Make a stop that keeps a ball bearing from leaving its bore in a cover while the shaft is out, and that stays clear of the bearing's outer ring in service, where a wave spring of up to 100 N pushes the ring toward it. The bearing is 37 mm outside and ends 0.5 mm below the face of a round boss 52 mm across, which has four M3 threads on a 45 mm circle; the shaft beside it is 27 mm across and turns, and a fixed 10 mm pin stands 31.5 mm from the axis. It works inside a sealed housing that may see some condensation, and we need 600 a year.

A flat ring is enough, laser cut from 2 mm 304 stainless so that condensation does no harm. It lies on the boss, and since the bearing ends 0.5 mm below that face, the outer ring keeps its 0.5 mm of free way without any step in the part.

The bore is 34 mm. It laps 1.5 mm over the bearing's outer ring and stays 3.5 mm clear of the shaft. The outside matches the boss at 52 mm and passes the pin by 0.5 mm, so there is no room to make it larger.

Four 3.4 mm holes on the 45 mm circle take the screws. At 100 N each screw holds 25 N, so strength decides nothing here. The ring is the same on both faces and cannot go in the wrong way up.

The model, in build123d:

```python
"""End retainer."""

import math
from build123d import *

CLEAR = {2: 2.4, 2.5: 2.9, 3: 3.4, 4: 4.5, 5: 5.5, 6: 6.6, 8: 9, 10: 11}
RETAINER_T = 2
END_BOSS_D, END_RETAINER_CIRCLE, END_RETAINER_BORE = 52, 45, 34


def polar(radius, angle):
    return radius * math.cos(math.radians(angle)), radius * math.sin(math.radians(angle))


def ring_of(circle, count, z=0, start=0):
    """Places on a bolt circle."""
    return [Pos(*polar(circle / 2, start + 360 * k / count), z) for k in range(count)]


outside = END_BOSS_D
bore = END_RETAINER_BORE
thickness = RETAINER_T
circle = END_RETAINER_CIRCLE
screw = 3
start = 45

with BuildPart() as ring:
    with BuildSketch():
        Circle(outside / 2)
        Circle(bore / 2, mode=Mode.SUBTRACT)
        with Locations(ring_of(circle, 4, start=start)):
            Circle(CLEAR[screw] / 2, mode=Mode.SUBTRACT)
    extrude(amount=thickness)

result = ring.part
```
